The lever that turns a small boat's rudder sits on the 40 mm head of an upright stock, rests on a plastic thrust washer 86 mm across, and must also hang the rudder, up to 30 kg, so that it cannot drop by accident. Measured from the stock's axis and the washer's top, the stock has a key 12 mm wide and 50 mm long standing 3 mm proud on its aft side, and a groove 33 mm across and 11 mm wide, both centred 27.5 mm up; an actuator's eye to starboard, its underside 55.5 mm up, pushes with 2.5 kN at a radius of 160 mm through an M12 shoulder screw 18 mm long. The lever swings 35 degrees each way, and must meet fixed 30 mm posts, 90 mm fore and aft of the axis and 44 mm toward the eye, before 40 degrees. Damp salt air surrounds it, and 6 are made a year.

The actuator can put 2.5 kN x 0.16 m = 400 N m into the key. At the stock's surface that is 20 kN, on a flat key flank 38 mm long and 3 mm high in the hub: 175 MPa, within the yield of 6061-T6. The key needs its full length, so I mill the lever 55 mm thick, which also brings it to 0.5 mm below the actuator's eye.

The hub has a radius of 40 mm and the tip 22 mm, joined by straight flanks. These flanks meet the posts at 37 degrees.

A 2 mm slit opens the hub on the side away from the arm, and an M10 screw clamps it on the stock. I set that screw 22 mm from the axis, so it stands 3 mm into the bore and lies in the stock's groove. Even if the clamp loosens, the rudder stays up until the screw is right out. The tip has an M12 thread in a hole 22 mm deep for the shoulder screw. Anodising guards against the salt.

CAD program (FreeCAD, mm):

```python
"""Tiller."""

import math
import FreeCAD as App
import Part
from FreeCAD import Vector

CLEAR = {3: 3.4, 4: 4.5, 5: 5.5, 6: 6.6, 8: 9, 10: 11, 12: 13.5, 16: 17.5, 20: 22}
DOWN = Vector(0, 0, -1)
AFT = Vector(1, 0, 0)
AHEAD = Vector(-1, 0, 0)


def span(x0, x1, y0, y1, z0, z1):
    return Part.makeBox(x1 - x0, y1 - y0, z1 - z0, Vector(x0, y0, z0))


def rod(at, way, d, length):
    return Part.makeCylinder(d / 2, length, at, way)


TILLER = 160
STOCK_HEAD = 40
TILLER_THICK = 55
TILLER_KEY = (12, 8, 50, 15)
CLAMP_Y = -22
CLAMP_SEAT = 20
CLAMP_BORE = 18
CLAMP_SLIT = 2
CLAMP_FREE = 4
POST_TAP = (12, 22)


def tiller_blank():
    a = math.asin((40 - 22) / TILLER)
    c, s = math.cos(a), math.sin(a)
    hub_left = Vector(-40 * c, 40 * s, 0)
    hub_right = Vector(40 * c, 40 * s, 0)
    end_right = Vector(22 * c, TILLER + 22 * s, 0)
    end_left = Vector(-22 * c, TILLER + 22 * s, 0)
    hub = Part.Arc(hub_left, Vector(0, -40, 0), hub_right)
    end = Part.Arc(end_right, Vector(0, TILLER + 22, 0), end_left)
    outline = Part.Wire([
        hub.toShape(),
        Part.LineSegment(hub_right, end_right).toShape(),
        end.toShape(),
        Part.LineSegment(end_left, hub_left).toShape(),
    ])
    blank = Part.Face(outline).extrude(Vector(0, 0, TILLER_THICK))
    stock = Part.makeCylinder(STOCK_HEAD / 2, TILLER_THICK)
    key = span(0, TILLER_KEY[3] + TILLER_KEY[1] + 0.3, -TILLER_KEY[0] / 2, TILLER_KEY[0] / 2, 0, TILLER_THICK)
    return blank.cut(stock).cut(key)


seat = Vector(-CLAMP_SEAT, CLAMP_Y, TILLER_THICK / 2)
tiller = tiller_blank()
tiller = tiller.cut(rod(Vector(0, TILLER, TILLER_THICK), DOWN, *POST_TAP))
for bore in (
    rod(seat, AHEAD, CLAMP_BORE, 30),
    rod(seat, AFT, CLEAR[10], CLAMP_SEAT + CLAMP_FREE),
    rod(seat, AFT, 10, CLAMP_SEAT + 40),
):
    tiller = tiller.cut(bore)
tiller = tiller.cut(span(-CLAMP_SLIT / 2, CLAMP_SLIT / 2, -50, 0, 0, TILLER_THICK))

result = tiller.removeSplitter()
Part.show(result)
```
